We need the right front foot of an ornate gilt clock case, as a scroll with leaves trailing toward the middle, 24 a year. Take the axis of an M4 tie rod as datum, where it leaves the flat deck that the foot stands on. The rod passes up through the foot, and 43 mm above the deck the foot carries the corner of a 2 mm metal band whose outer faces lie 10 mm in front of the axis and 10 mm to its right. The rod clamps with up to 300 N and the foot's share of the case adds about 18 N. A glass cover and a central ornament limit the foot to 20 mm in front of the axis, 45 mm to the right and 70 mm to the left. It is seen from the front and side, indoors.

Deep scrolls and leaves at 24 a year point to lost wax: the relief costs nothing extra per piece and there is no die to pay for. I cast it in brass CC754S, then drill and gilt it.

The body is 18 mm deep with a flat back, where the feeder can be cut off unseen. Behind the volute a pocket 14 mm deep leaves a 4 mm front, so the thickest part doesn't stay a solid lump that shrinks as it cools.

The rod's 4.5 mm hole runs through a solid column beside the pocket. At its narrowest that column is 10 × 18 mm less the hole, 164 mm², so 318 N gives 2 MPa. About 2.7 mm of metal remains on either side of the hole.

The band rests on the flat top. In front, the long stem rises up to 2 mm past that seat with 0.15 mm of play, and so hides the joint but for about 10 mm at its left end. On the side it covers only the front 2 mm, and the other 14 mm of the joint show.

The model, in build123d:

```python
"""Scroll foot right. The origin is on the table under the middle of the clock, with x to the right, y to the back and z up.
The tie rod's axis is at x = 153, y = -56, and the top of the deck, with its velvet, at z = 114."""

import functools
import math
from build123d import *

DECK_Z = 98
DECK_T = 15
VELVET_T = 1
DECK_TOP = DECK_Z + DECK_T + VELVET_T
STEP_X = 163
STEP_Y = 66
STEP_Z = 157
TIE_RODS = [(sx * 153, sy * 56) for sy in (-1, 1) for sx in (-1, 1)]
VOLUTE = (167, 133)
M4_CLEAR = 4.5


def polar(r, angle, centre=(0, 0)):
    return centre[0] + r * math.cos(math.radians(angle)), centre[1] + r * math.sin(math.radians(angle))


def outline(*points, on=Plane.XY):
    """A closed sketch through points (u, v); a point (u, v, mid_u, mid_v) is reached by an arc through mid."""
    edges = []
    for a, b in zip(points, points[1:] + points[:1]):
        if math.dist(a[:2], b[:2]) > 1e-6:
            edges.append(Edge.make_three_point_arc(a[:2], b[2:], b[:2]) if len(b) == 4 else Edge.make_line(a[:2], b[:2]))
    face = Face(Wire(edges))
    return on * (face if face.normal_at().Z > 0 else -face)


def peg(at, along, d, length):
    """A round from a point along a direction: a hole, a pin or a boss."""
    return Solid.make_cylinder(d / 2, length, Plane(origin=at, z_dir=along))


def slab(x0, x1, y0, y1, z0, z1):
    return Solid.make_box(x1 - x0, y1 - y0, z1 - z0, Plane(origin=(x0, y0, z0)))


def eased(rows, steps):
    """Rows filled in along a smooth curve through the given ones."""
    ends = [[2 * a - b for a, b in zip(rows[0], rows[1])], *rows, [2 * a - b for a, b in zip(rows[-1], rows[-2])]]
    out = []
    for four in zip(ends, ends[1:], ends[2:], ends[3:]):
        for t in (k / steps for k in range(steps)):
            out.append([b + t * (c - a + t * (2 * a - 5 * b + 4 * c - d + t * (3 * (b - c) + d - a))) / 2 for a, b, c, d in zip(*four)])
    return out + [list(rows[-1])]


def ring_through(points):
    return Wire([Edge.make_spline(points, periodic=True, parameters=list(range(len(points) + 1)))])


def limb(rows, across=(0, 1, 0), steps=2, ribs=(0, 0)):
    """A loft of oval sections along a curve. Rows: x, y, z, half width, half size along across. Ribs: number and height of flutes."""
    rows = eased(rows, steps)
    count = max(8, 4 * ribs[0])
    rings = []
    for k, (*at, wide, high) in enumerate(rows):
        heading = (Vector(rows[min(k + 1, len(rows) - 1)][:3]) - Vector(rows[max(k - 1, 0)][:3])).normalized()
        side = heading.cross(Vector(across)).normalized()
        up = side.cross(heading)
        turns = [2 * math.pi * i / count for i in range(count)]
        rings.append(ring_through([Vector(at) + (up * (high * math.cos(t)) + side * (wide * math.sin(t))) * (1 + ribs[1] * math.cos(ribs[0] * t)) for t in turns]))
    return Solid.make_loft(rings)


def stem_of(*rows, y=0, rise=1.2, steps=2):
    """A chased stem of an ornament in the plane at y. Rows: x, z, half width."""
    return limb([(x, y, z, w, rise + 0.9 * w) for x, z, w in rows], steps=steps)


def curl(centre, r0, r1, a0, a1, w0, w1, y=0, rise=1.2):
    """A stem that winds in from radius r0 at angle a0 to r1 at a1."""
    n = math.ceil(abs(a1 - a0) / 30)
    return stem_of(*[(*polar(r0 + (r1 - r0) * k / n, a0 + (a1 - a0) * k / n, centre), w0 + (w1 - w0) * k / n) for k in range(n + 1)], y=y, rise=rise, steps=1)


def frond(root, angle, length, width, sweep=0, y=0, rise=1.0):
    """An acanthus lobe or petal, from its root along an angle, swept aside by so many degrees at its tip."""
    shape = ((0, 0.45), (0.25, 0.75), (0.55, 1), (0.8, 0.8), (1, 0.3))
    return stem_of(*[(*polar(length * t, angle + sweep * t, root), max(width / 2 * f, 0.7)) for t, f in shape], y=y, rise=rise, steps=1)


def bead(centre, r, y=0):
    return Solid.make_sphere(r, Plane(origin=(centre[0], y, centre[1]), x_dir=(0, 1, 0), z_dir=(1, 0, 0.13)))


def rosette(centre, r, petals=5, turn=0, y=0):
    return [bead(centre, 0.62 * r, y - 0.2)] + [bead(polar(0.72 * r, turn + 360 * k / petals, centre), 0.47 * r, y - 0.1) for k in range(petals)]


FOOT_FACE, FOOT_BACK = -STEP_Y - 2, -STEP_Y + 16


@functools.cache
def foot_casting():
    y = FOOT_FACE + 0.4
    with BuildPart() as foot:
        extrude(outline((147, DECK_TOP), (170, DECK_TOP), (182, 146, 185, 128), (167, STEP_Z, 176, 153), (138, STEP_Z), (138, 147), (148, 127, 146, 138), on=Plane.XZ.offset(-FOOT_FACE)), FOOT_FACE - FOOT_BACK)
        extrude(outline((142, STEP_Z), (104, STEP_Z), (93, 150, 97, 155), (95, 143), (142, 138, 118, 143), on=Plane.XZ.offset(-FOOT_FACE)), -6)
        add([curl(VOLUTE, 19, 7, 130, -330, 2.7, 1.8, y, 2.2), *rosette(VOLUTE, 7.2, y=y),
             stem_of((108, 155, 1.2), (130, 156.5, 2.2), (152, 156, 2.6), (170, 155.5, 2.8), (182, 147, 2.6), (187, 136, 1.4), y=y),
             frond((150, 149), 178, 34, 7, 4, y, 2), frond((124, 150), 178, 33, 7.5, 4, y, 1.6), frond((118, 145), 188, 28, 5.5, 8, y), frond((136, 143), 190, 21, 6, 14, y),
             frond((150, 143), 205, 17, 7, 25, y, 2), bead((92, 139), 3.2, y), bead((117, 137.5), 2.8, y), bead((141, 132), 3.4, y),
             frond((180, 146), 5, 12, 6, -30, y), frond((168, 119), -8, 18, 4.5, 18, y)])
        with BuildSketch(Plane.XZ.offset(-FOOT_BACK)) as hollow:
            add(outline((158, 118), (168, 118), (178.5, 144, 180.8, 129), (166, 153, 173.5, 150), (158, 153)))
            fillet(hollow.vertices(), 2.5)
        extrude(amount=FOOT_BACK - FOOT_FACE - 4, mode=Mode.SUBTRACT)
        add(slab(0, STEP_X + 0.15, -STEP_Y - 0.15, 0, STEP_Z, 200), mode=Mode.SUBTRACT)
        add(slab(0, 300, -100, 0, 0, DECK_TOP), mode=Mode.SUBTRACT)
    return foot.part


with BuildPart() as foot:
    add(foot_casting())
    add(peg((*TIE_RODS[1], DECK_TOP), (0, 0, 1), M4_CLEAR, STEP_Z - DECK_TOP), mode=Mode.SUBTRACT)

result = foot.part
```
